The toy dog's nose is a separate piece, because it has its own colour. It sits in a recess of the face. Measured forward from the head's seam, the recess has its floor at x = 31, and the skin round it lies at about x = 32 to 33.

The recess is a rounded triangle, point down, about 10 wide and 6.5 high. From its floor a hole 4.2 across runs straight back through a boss that ends at x = 27.4. A 2 mm screw, 5 long with a 5.5 mm washer head, comes from inside and seats on that end.

Children will pinch the nose and pull it forward with 70 N for ten seconds. It must not come off, turn or show a sharp edge. 200,000 a year.

A pinched nose offers little to hold if it is low and round, so it stands only 3.2 above the recess's floor and curves in toward its tip at x = 34.2. The triangular outline keeps it from turning.

Behind it is a 4 mm stem with a 1.6 mm pilot hole. The stem ends at x = 27.45, just short of the boss's end. The screw's washer head therefore bears on the face and draws the nose down into its bed, rather than bottoming on the stem. The pilot ends at x = 33, which leaves 1.2 of skin in front.

Leaving out the screw's 1.6 mm tip, 3.4 mm of full thread holds the pull: 70/(π × 2 × 3.4) = 3.3 MPa, which ABS bears easily. It is moulded in black ABS, with the core forming the stem and its hole. The gate is on the rim, where the recess hides it. Its stub stands out by up to 0.5, but the recess leaves only 0.08 round the nose, so on a plain rim the stub would be 0.42 too long to go in. The gate therefore enters a notch at the rim's lowest point, about 2 wide and 0.8 deep, which the core forms too. The notch ends at x = 31.8, below the skin round the recess, and the stub stays inside the nose's outline without trimming.

The model, in CadQuery:

```python
"""Nose."""

import math
import cadquery as cq

DRAFT = 0.7
PILOT_D = 1.6
NOSE_Z, NOSE_BED_X = 11, 31
NOSE_OUTLINE = [(0, 2.8), (3.2, 2.4), (5.1, 0.5), (3.6, -1.9), (1.1, -3.7)]
NOSE_ROWS = [(NOSE_BED_X, 1), (32.3, 0.99), (33.2, 0.92), (33.75, 0.7), (34.05, 0.4), (34.2, 0.06)]  # x, scale
NOSE_STEM_D, NOSE_SCREW_X = 4, 27.4
GATE_NOTCH_D, GATE_NOTCH_X, GATE_NOTCH_Z = 2.2, 31.8, 6.9  # in the rim's lowest point, for the gate's stub of up to 0.5


def tan(degrees):
    return math.tan(math.radians(degrees))


def post(a, b, d, draft=DRAFT):
    """A round post or bore, d across at a, that grows by its draft toward b."""
    way = cq.Vector(b) - cq.Vector(a)
    return cq.Solid.makeCone(d / 2, d / 2 + way.Length * tan(draft), way.Length, cq.Vector(a), way)


def nose_outline(x, size):
    half = [(y * size, z * size) for y, z in NOSE_OUTLINE]
    points = [cq.Vector(x, y, NOSE_Z + z) for y, z in half + [(-y, z) for y, z in half[:0:-1]]]
    return cq.Wire.assembleEdges([cq.Edge.makeSpline(points, periodic=True)])


nose = (
    cq.Workplane(obj=cq.Solid.makeLoft([nose_outline(x, size) for x, size in NOSE_ROWS]))
    .union(cq.Workplane(obj=post((NOSE_SCREW_X + 0.05, 0, NOSE_Z), (NOSE_BED_X + 0.5, 0, NOSE_Z), NOSE_STEM_D)))
    .cut(cq.Workplane("YZ", origin=(NOSE_SCREW_X, 0, NOSE_Z)).circle(PILOT_D / 2).extrude(5.6))
    .cut(cq.Workplane(obj=post((GATE_NOTCH_X, 0, GATE_NOTCH_Z), (NOSE_BED_X - 0.1, 0, GATE_NOTCH_Z), GATE_NOTCH_D)))
)

result = nose
```
